- Hand grip that draws a plug's steel release strip back 2.5 mm, then pulls the plug from its port with up to 90 N.
- Positions: x from the centreline, y from the plug's front, z from its seam.
- Strip, 0.4 mm thick: upright ears at x ±10.4, y 102 to 105.8, z -5.4 to 1.8, joined by a crosspiece at z -5.4. Within z ±1.8 each ear runs on forward into the housing. Each ear has 1.4 mm holes at y 103.9, z 0.2 and -2.0.
- Housing: rear face at y 100.4. Neck within x ±5.25, down to z -7.2, with a slot at y 102 to 108.3, z -5.8 to -5.0, in which the crosspiece slides and whose ends stop it. Collar from y 109.4 to 116.4, within x ±10 and z ±6.1, corners rounded 3.2 mm.
- Cable block between them: within x ±9.4, down to z -5.0, lower corners rounded 3.5 mm.
- Two 8.9 mm cable legs run on behind at x ±4.5, z 0.
- Neighbouring ports limit the width to 22.58 mm.
- Indoor use, 0 to 70 °C; 100,000 a year.

A grip that must flex beside the cable and lock onto thin steel suits TPU, here 55 Shore D, moulded directly over the strip.

Cheeks 1.6 mm thick cover each ear with 0.6 mm a side, drafted to 0.5 mm at the ear's top, and the plastic joins through the four holes. Feet wrap the crosspiece's corners, so the steel's edges share the load. The cheeks end at y 106.6, which leaves 0.3 mm to the collar at full travel.

From there a flat loop passes below the cable, 22.4 mm wide. Its two legs are 1.6 x 3 mm, slightly less with draft: 90 / (2 x 4.64) = 9.7 MPa. TPU holds that but stretches, so the pull needs a test.

The loop ends at y 157, 41 mm behind the collar, where fingers can reach it. The grip there has a dish 1.2 mm deep with three ribs for the fingertip.

CAD program (CadQuery, mm):

```python
"""Pull tab."""

import math
import cadquery as cq

WIDTH = 22.58
TAIL = 116.4
HALF = WIDTH / 2
PLAY = 0.1
SHEET, BEND_R, STROKE = 0.4, 1.6, 2.5
ARM_H, EAR_X = 3.6, 10.4
JOGGLE_Y, JOGGLE_L, EAR_END = 87.0, 3.0, 105.8  # the ear that the tab is moulded on
CROSS_Y, CROSS_Z, EAR_HOLE, EAR_HOLES = 102.0, -5.6, 1.4, (0.2, -2.0)  # the crosspiece ties the ears, behind the housing's rear face
CHEEK_T, CHEEK_Y, CHEEK_L, CHEEK_Z = 1.6, 100.8, 5.8, 3.0
FOOT_X, FOOT_Z = 8.4, -4.4  # the tab wraps the crosspiece's corners
TAB_Z, TAB_T, TAB_END, GRIP_Y, GRIP_W, GRIP_R = CROSS_Z + SHEET / 2, 3.0, 157.0, 136.0, 18.5, 5.0
GRIP_RIBS, RIB_PITCH, DISH = 3, 4.5, 1.2


def both_sides(points):
    """The outline that is symmetric about x = 0."""
    return points + [(-x, y) for x, y in reversed(points)]


def left_and_right(x, y=0):
    return [(x, y), (-x, y)]


def drafted(points, z, height, taper, fillets):
    """The prism on an outline at z, narrowed by the taper, with the corners at each given y rounded."""
    face = cq.Face.makeFromWires(cq.Wire.makePolygon([cq.Vector(x, y, z) for x, y in points], close=True))
    for corner_y, radius in fillets:
        face = face.fillet2D(radius, [v for v in face.Vertices() if abs(v.Y - corner_y) < PLAY])
    start = face.outerWire()
    end = start.offset2D(-abs(height) * math.tan(math.radians(taper)), "intersection")[0]
    return cq.Workplane(obj=cq.Solid.makeLoft([start, end.moved(cq.Location(cq.Vector(0, 0, height)))]))


def channel(half_width, bottom, radius):
    """A block across the ears, up to z = 0, with rounded lower corners."""
    return (
        cq.Workplane("XY", origin=(0, CROSS_Y, bottom))
        .box(2 * half_width, EAR_END - CROSS_Y, -bottom, centered=(True, False, False))
        .edges("|Y and <Z")
        .fillet(radius)
    )


def make_slide():
    """The rear end of the slide: the crosspiece and the two ears."""
    crosspiece = channel(EAR_X + SHEET / 2, CROSS_Z, BEND_R + SHEET).cut(
        channel(EAR_X - SHEET / 2, CROSS_Z + SHEET, BEND_R)
    )
    ear_y = JOGGLE_Y + JOGGLE_L
    ears = (
        cq.Workplane("XY")
        .pushPoints(left_and_right(EAR_X, ear_y))
        .box(SHEET, EAR_END - ear_y, ARM_H, centered=(True, False, True))
    )
    holes = (
        cq.Workplane("YZ")
        .pushPoints([((CROSS_Y + EAR_END) / 2, z) for z in EAR_HOLES])
        .circle(EAR_HOLE / 2)
        .extrude(HALF, both=True)
    )
    return crosspiece.union(ears).cut(holes)


inner, outer, waist = EAR_X - CHEEK_T / 2, EAR_X + CHEEK_T / 2, TAIL + 2 * STROKE

# the loop, with the lower half of the feet
loop = drafted(
    both_sides([
        (inner - 1.2, GRIP_Y),
        (inner, waist),
        (inner, CHEEK_Y + CHEEK_L),
        (FOOT_X, CHEEK_Y + CHEEK_L),
        (FOOT_X, CHEEK_Y),
        (outer, CHEEK_Y),
        (outer, waist),
        (GRIP_W / 2, TAB_END),
    ]),
    TAB_Z, -TAB_T, 1, [(GRIP_Y, 2), (TAB_END, GRIP_R)],
)

# a ribbed dish for the fingertip
dish = drafted(
    both_sides([(inner - 0.9, GRIP_Y + 1.5), (GRIP_W / 2 - 1.5, TAB_END - 1.5)]),
    TAB_Z - TAB_T, DISH, 5, [(TAB_END - 1.5, GRIP_R - 1.5)],
)
ribs = (
    cq.Workplane("XY", origin=(0, (GRIP_Y + TAB_END) / 2, TAB_Z - TAB_T))
    .rarray(1, RIB_PITCH, 1, GRIP_RIBS)
    .rect(WIDTH, 0.8)
    .extrude(DISH, taper=-5)
)

cheeks = (
    cq.Workplane("XY", origin=(0, 0, TAB_Z))
    .pushPoints(left_and_right(EAR_X, CHEEK_Y + CHEEK_L / 2))
    .rect(CHEEK_T, CHEEK_L)
    .extrude(CHEEK_Z - TAB_Z, taper=0.7)
    .faces(">Z")
    .edges("|X")
    .fillet(1)
)
feet = (
    cq.Workplane("XY", origin=(0, 0, TAB_Z))
    .pushPoints(left_and_right((FOOT_X + outer) / 2, CHEEK_Y + CHEEK_L / 2))
    .rect(outer - FOOT_X, CHEEK_L)
    .extrude(FOOT_Z - TAB_Z, taper=0.7)
)

result = loop.cut(dish.cut(ribs)).union(cheeks).union(feet).cut(make_slide())
```
